Please design the knob by which an operator, in clean-room gloves, swings a loaded cassette holder out and back. It sits on the outer end of the holder's handle bar. There are two holders in a station and 40 stations a year, so 80 knobs.

Datum: the bar's end face, on the knob's axis. The face is 28 mm high, but its edges are rounded, so only a circle of 18 mm round the axis is flat. A 6.6 mm hole leads through the bar's wall to an M6 thread that starts 4 mm behind the face. Beside the bar the cabinet leaves 59 mm.

We estimate the hand's force at up to 44 N, in any direction across the axis; this is still to be tested. The knob gets wiped with alcohol.

A gloved hand needs something thick and round, so the grip is 42 mm across and 24 long, with edges rounded to 5 mm outside and 4 towards the bar. With its neck it stands out 27 mm of the 59 available.

The neck is 16 mm across, to stay on the flat part of the bar's end, and 3 long, to hold the wider grip off the bar.

I turn it from acetal rod. Eighty a year pay for no mould, and acetal needs no coating that could chip and stands alcohol.

An M6 x 18 screw goes in from the end through an 11 mm hole, and its head sits 15 mm below the surface, away from the hand. It clamps 6 mm of knob, crosses 4 of bar and has 8 in the thread.

With 44 N at the middle of the grip, the neck alone sees 44 x 15 / 390 mm³ = 1.7 MPa.

The model, in OpenSCAD:

```openscad
// Outer knob.

$fn = 96;

eps = 0.01;

screw_clearance = 6.6;  // M6
screw_grip = 6;         // thickness clamped under the screw head
head_bore = 11;

d = 42;
t = 24;

stem_r = 8;
stem_h = 3;
bottom_fillet = 4;
top_fillet = 5;

// Points of an arc about c, from angle a0 to a1.
function arc(c, r, a0, a1, steps = $fn / 4) =
    [for (i = [0 : steps]) let (a = a0 + (a1 - a0) * i / steps)
        c + r * [cos(a), sin(a)]];

module body() {
    rotate_extrude()
        polygon(concat(
            [[0, 0], [stem_r, 0], [stem_r, stem_h]],
            arc([d / 2 - bottom_fillet, stem_h + bottom_fillet], bottom_fillet, -90, 0),
            arc([d / 2 - top_fillet, stem_h + t - top_fillet], top_fillet, 0, 90),
            [[0, stem_h + t]]
        ));
}

difference() {
    body();

    // Clearance hole for the knob screw
    translate([0, 0, -eps])
        cylinder(d = screw_clearance, h = screw_grip + 2 * eps);

    // Access for the screw head
    translate([0, 0, screw_grip])
        cylinder(d = head_bore, h = t);
}
```
